Between a chromed 25.4 mm tube and the metal clamp that holds it at height, a hi-hat stand needs a lining that grips without scratching. The clamp is a two-part ring, 28 mm in the bore and 23 mm high, standing on a ledge of 26 mm bore. One half is fixed and has a blind hole 5.2 mm across at mid-height, 2.8 mm deep; the other half swings open. The ledge falls by 1° from the hole's side towards the swinging half.

Closed hard, the clamp presses the tube with 4,600 N. The tube must then hold 300 N downwards, and it must slide and turn freely when the clamp is slack. The lining may not turn, or ride up with the tube. Production is 8,000 stands a year, one lining in each.

Nylon, PA6, is softer than chrome and tough enough for the squeeze: 4,600 N over 25.4 x 23 mm is about 8 MPa. Moulded, the lining gets its locating features at no extra cost.

It is a tube 28 mm outside and 25.48 mm inside. That is 0.08 mm over the sliding tube, so it runs free when slack and needs almost no closing before it grips. One slit, about 3 mm wide at the bore, lets it close. Taking up the play uses only 0.25 mm of that.

A 5 mm peg stands 2.3 mm proud on the side opposite the slit and sits in the fixed half's hole. It stops the lining from turning or rising, and keeps the slit in the middle of the swinging half. Downward load goes into the squeezed ring by friction: at a coefficient of 0.15, its two halves hold the lining with 2 x 0.15 x 4,600 N, or 1,380 N, against 300 N. The ledge is only a stop, as it slopes up to 0.49 mm away from the flat lower end and touches it just below the peg. A 31 mm lip, 1.8 mm thick, covers the ring's upper edge with 0.2 mm to spare.

The part in FreeCAD (millimetres):

```python
"""Clamp sleeve."""

import FreeCAD as App
import Part
from FreeCAD import Vector

UPPER_D = 25.4
CLAMP_H = 23
CLAMP_BORE = 28
SLEEVE_PEG_D = 5

r, bore = CLAMP_BORE / 2, UPPER_D / 2 + 0.04

sleeve = Part.makeCylinder(r, CLAMP_H + 2)
flange = Part.makeCylinder(r + 1.5, 1.8, Vector(0, 0, CLAMP_H + 0.2))
sleeve = sleeve.fuse(flange).cut(Part.makeCylinder(bore, CLAMP_H + 2))

# peg
peg = Part.makeCone(
    SLEEVE_PEG_D / 2,
    SLEEVE_PEG_D / 2 - 0.1,
    3.3,
    Vector(0, r - 1, CLAMP_H / 2),
    Vector(0, 1, 0),
)
sleeve = sleeve.fuse(peg)

# slit
slit = Part.Face(Part.makePolygon([
    Vector(0, 0, 0),
    Vector(-2, -r - 3, 0),
    Vector(2, -r - 3, 0),
    Vector(0, 0, 0),
])).extrude(Vector(0, 0, 2 * CLAMP_H))
sleeve = sleeve.cut(slit)

result = sleeve.removeSplitter()
Part.show(result)
```
